Needed: the inner, anode-side skin of a robot fish's left dorsal fin, three a year. The fin is a flow cell and also a reservoir that gives up about 15 mL from its outer side and refills.

Datum: snout, x aft, y up. The cell's seam lies 7.03 mm left of the mid-plane, where an opposite fin is bonded on.

The outer skin has this outline. Base: 70,44; 174.5,44; 174.5,60; 70,66, standing in a slot of the back. Five spines rooted at y=58, given as x/rake/width/length: 81.5/8°/21/105; 103/18°/22/114.5; 126/21°/19/117.5; 147/30°/18/118.5; 170/55°/13.5/117.5. Its channels start 4 mm inside and end 35 mm short of the tips; above them are air pockets. A spigot, 1.5 mm larger than the channels on every side, ends at the seam and is 0.8 mm tall.

Between the skins: a 0.13 mm membrane, 0.23 mm thick at its fabric edge; then 2 mm of electrolyte with felt; a 0.1 mm liner. Wires of 0.25 mm leave downward at x=76 and 78.5. Salt water, 0.5 m.

Since the fin has to shrink and swell as a reservoir, I cast this skin in very soft Shore 00-30 silicone.

Its wall behind the 2.23 mm anode pocket is 2.8 mm in the spines, with outer edges rounded by 2.5 mm, and 4.8 mm in the base. Only the base reaches the mid-plane, as a foot for bonding to the opposite fin. The spines stop 2 mm short of it, so the two rows stand free of each other.

The rim rises 0.8 mm past the seam as a lip. It surrounds the other skin's spigot with 0.2 mm play, which locates the skins while the adhesive cures. Inside it a shallow step seats the membrane.

Each tip has a closed air pocket with a 1.5 mm back wall and 2.5 mm rims. Air this high helps to keep the fish upright. A 5 mm bar parts it from the wet channel. Both wires leave through 0.35 mm cranked slots, which adhesive fills.

The part in CadQuery (millimetres):

```python
"""Dorsal inner skin left. x runs aft from the snout and y up; z = 0 is the seam, 7.03 mm left of the mid-plane, and z points left."""

from math import atan2, cos, tan
import cadquery as cq

FELT, MEMBRANE, BORDER, LINER = 1, 0.13, 0.1, 0.1
ANODE_SPACE = 2
LEDGE = 1.5  # the membrane's seat round the pocket
LIP, LIP_PLAY = 0.8, 0.2  # the anode's skin stands round that seat, and a spigot of the cathode's skin enters it
ANODE_DEPTH = MEMBRANE + ANODE_SPACE + LINER
WIRE, WIRE_BEND, WIRE_TAIL = 0.25, 1.2, 3
WIRE_WAY, WIRE_GRIP = 0.35, 2
SPINE_ROOT_Y = 58
SPINES = [(81.5, 8, 21, 105), (103, 18, 22, 114.5), (126, 21, 19, 117.5), (147, 30, 18, 118.5), (170, 55, 13.5, 117.5)]
SPINE_TIP, TIP_RIM, TIP_WALL = 35, 2.5, 1.5  # a closed air pocket, which keeps the fish upright
DORSAL_BASE = [(70, 44, 3), (174.5, 44, 3), (174.5, 60, 3), (70, 66, 3)]
DORSAL_RIM, DORSAL_WALL, DORSAL_EDGE, DORSAL_FOOT = 4, 2.8, 2.5, 2
DORSAL_SEAM = DORSAL_FOOT + DORSAL_WALL + ANODE_DEPTH


def outline(corners, inset=0):
    """The closed wire through corners (x, y, radius), moved inward by inset. Radii shrink where a side is too short for them."""
    count = len(corners)
    points = [cq.Vector(x, y) for x, y, _ in corners]
    ways = [(points[(k + 1) % count] - points[k]).normalized() for k in range(count)]
    turns = [atan2(ways[k - 1].cross(ways[k]).z, ways[k - 1].dot(ways[k])) for k in range(count)]
    inward = [cq.Vector(-way.y, way.x) for way in ways]
    points = [p + (inward[k - 1] + inward[k]) * (inset / (1 + cos(turns[k]))) for k, p in enumerate(points)]
    radii = [r and max(r - inset * (1 if turn > 0 else -1), 1) for (_, _, r), turn in zip(corners, turns)]
    legs = [r * tan(abs(turn) / 2) for r, turn in zip(radii, turns)]
    room = [min(1, 0.97 * (points[(k + 1) % count] - points[k]).Length / (legs[k] + legs[(k + 1) % count] or 1)) for k in range(count)]
    legs = [leg * min(room[k - 1], room[k]) for k, leg in enumerate(legs)]
    start = points[0] + ways[0] * legs[0]
    wire = cq.Workplane("XY").moveTo(start.x, start.y)
    for k in range(count):
        after = (k + 1) % count
        end = points[after] - ways[k] * legs[after]
        wire = wire.lineTo(end.x, end.y)
        if legs[after]:
            end = points[after] + ways[after] * legs[after]
            wire = wire.tangentArcPoint((end.x, end.y), relative=False)
    return wire.close()


def slab(wire, z0, z1):
    """A prism from z0 to z1."""
    return wire.extrude(z1 - z0).translate((0, 0, z0))


def on_root(part, x, rake):
    """A part drawn upright at the origin, moved to the root of its spine."""
    return part.rotate((0, 0, 0), (0, 0, 1), -rake).translate((x, SPINE_ROOT_Y, 0))


def spine(width, length, inset=0, start=-6, end=None):
    """One spine; its tip is pointed in front and round behind."""
    half = width / 2
    top = [(half, end + inset, 0), (-half, end + inset, 0)] if end else [(half, length - 0.2 * width, 0.7 * width), (-half, length + 1, 3.2)]
    return outline([(-half, start - inset, 0), (half, start - inset, 0), *top], inset)


def pocket(z0, z1, grow=0):
    """The wetted room of the cell, grown all round."""
    inset = DORSAL_RIM - grow
    comb = slab(outline(DORSAL_BASE, inset), z0, z1)
    for x, rake, width, length in SPINES:
        tooth = slab(spine(width, length, inset, end=length - SPINE_TIP + grow), z0, z1)
        comb = comb.union(on_root(tooth, x, rake))
    return comb


def wire_way(x, z0, z1):
    """The cranked slot in which a collector leaves the cell; it takes the pull off the felt, and fills with adhesive as the rim is bonded."""
    half = WIRE_WAY / 2
    inner, outer = WIRE_BEND - half, WIRE_BEND + half
    front, floor = (edge + DORSAL_RIM - WIRE_GRIP / 2 for edge in DORSAL_BASE[0][:2])
    tail, end = DORSAL_BASE[0][1] - WIRE_TAIL, 79.5
    slot = outline([
        (x - half, tail, 0),
        (x - half, floor - half, inner),
        (front - half, floor - half, outer),
        (front - half, SPINE_ROOT_Y + half, outer),
        (end, SPINE_ROOT_Y + half, 0),
        (end, SPINE_ROOT_Y - half, 0),
        (front + half, SPINE_ROOT_Y - half, inner),
        (front + half, floor + half, inner),
        (x + half, floor + half, outer),
        (x + half, tail, 0),
    ])
    return slab(slot, z0, z1)


skin = slab(outline(DORSAL_BASE), LIP, -DORSAL_SEAM)  # the two sets meet on these feet

# spines, each with its own round edge
for x, rake, width, length in SPINES:
    half = width / 2
    blade = outline([(-half, -7, 3.2), (half, -7, 3.2), (half, length - 0.2 * width, 0.7 * width), (-half, length + 1, 3.2)])
    blade = slab(blade, LIP, -ANODE_DEPTH - DORSAL_WALL).faces("<Z").edges().fillet(DORSAL_EDGE)
    skin = skin.union(on_root(blade, x, rake))

# anode room
skin = (
    skin.cut(pocket(0, -ANODE_DEPTH))
    .cut(pocket(LIP, -MEMBRANE - BORDER, LEDGE + LIP_PLAY))
    .cut(wire_way(78.5, LIP, -MEMBRANE - FELT - WIRE))  # anode
    .cut(wire_way(76, 0, FELT + WIRE))  # cathode
)

# tip pockets
for x, rake, width, length in SPINES:
    tip = spine(width, length, TIP_RIM, start=length - SPINE_TIP + DORSAL_RIM + 1)
    skin = skin.cut(on_root(slab(tip, LIP, -ANODE_DEPTH - DORSAL_WALL + TIP_WALL), x, rake))

result = skin
```
